The incubator's outer door turns on two pivots, 830 mm apart. This part holds the upper one, at the right of the cabinet.

Datum: the cabinet's outer face, directly behind the pivot, at slot level.

- The pivot's axis is vertical, 37 mm forward. It is an 8 mm shoulder screw with an M6 thread, entering from below. The door's bush ends 4.5 mm below the datum.
- The 1.5 mm face sheet has a slot 22.6 mm wide, from 3.3 mm above to 11.4 mm below, and 5.5 mm holes for M5 screws 21 and 36 mm below.
- Behind the sheet there is room 11.5 mm deep, 46 mm toward the cabinet's middle, 15 mm outward and 150 mm down.

The door, taken as 30 kg, rests on the lower pivot. Here it pulls with 30 × 9.81 × 353 / 830 = 125 N. Open at its stop, 30 N at the handle gives 30 × 600 / 36 = 500 N, half of it here. With the door's pull that makes about 280 N forward and 250 N outward. Wiped with ethanol; 1,500 a year.

The hardest case is the door pushed against its stop, because the pivot then twists the lug in the thin face sheet. I cut and bend it from 6 mm stainless 304, then tap, tumble and passivate it. Its bare threads and pivot seat need no paint.

An ear passes out through the slot, and a foot lies behind the sheet. The 250 N acts 38.5 mm in front of the foot: 9,600 N·mm. A foot as narrow as the ear would bear only 11 mm from the screws, and load them with 870 N. I widen it on the side that is pressed against the sheet, to 43 mm, which brings this down to about 225 N.

The thickness gives the M6 pivot six turns of thread. The ear's underside is 1.5 mm above the door's bush, so the door's weight stays on the lower hinge. The bend's inside radius is 8.4 mm and lies within the slot, which lets the foot sit flat.

CAD program (CadQuery, mm):

```python
"""Hinge lug. The origin is the brief's datum; x points outward (right), y up and z forward, out of the cabinet."""

import cadquery as cq

T = 1.5
HINGE_Y = -37
LUG_W = 22
LUG_T = 6
LUG_SCREWS = (21, 36)
LUG_FOOT = 100
LUG_HEEL = 43


def lug(t, reach, foot, screws, d):
    """An angle that stands out through the cabinet's face and is screwed behind it."""
    r = 1.4 * t  # inside radius of the bend
    angle = (
        cq.Workplane("YZ")
        .moveTo(-foot, -T - t)
        .lineTo(t / 2 - r - t, -T - t)
        .tangentArcPoint((t / 2, -T + r), relative=False)
        .lineTo(t / 2, reach)
        .lineTo(-t / 2, reach)
        .lineTo(-t / 2, -T + r)
        .tangentArcPoint((-t / 2 - r, -T), relative=False)
        .lineTo(-foot, -T)
        .close()
        .extrude(LUG_W / 2, both=True)
    )
    holes = (
        cq.Workplane("XY")
        .pushPoints([(0, -b) for b in screws])
        .circle(d / 2)
        .extrude(2 * t, both=True)
    )
    return angle.cut(holes)


part = lug(LUG_T, LUG_W / 2 - HINGE_Y, LUG_FOOT, LUG_SCREWS, 5)  # M5
part = part.edges("|Y and >Z").fillet(10.5)

heel = cq.Workplane("XY", origin=(-LUG_HEEL, -LUG_FOOT, -T - LUG_T)).box(
    LUG_HEEL - LUG_W / 2, LUG_FOOT - LUG_SCREWS[1], LUG_T, centered=False
)
hinge_hole = (
    cq.Workplane("XZ", origin=(0, 0, -HINGE_Y))
    .circle(6 / 2)  # M6
    .extrude(LUG_T, both=True)
)

result = part.union(heel).cut(hinge_hole)
```
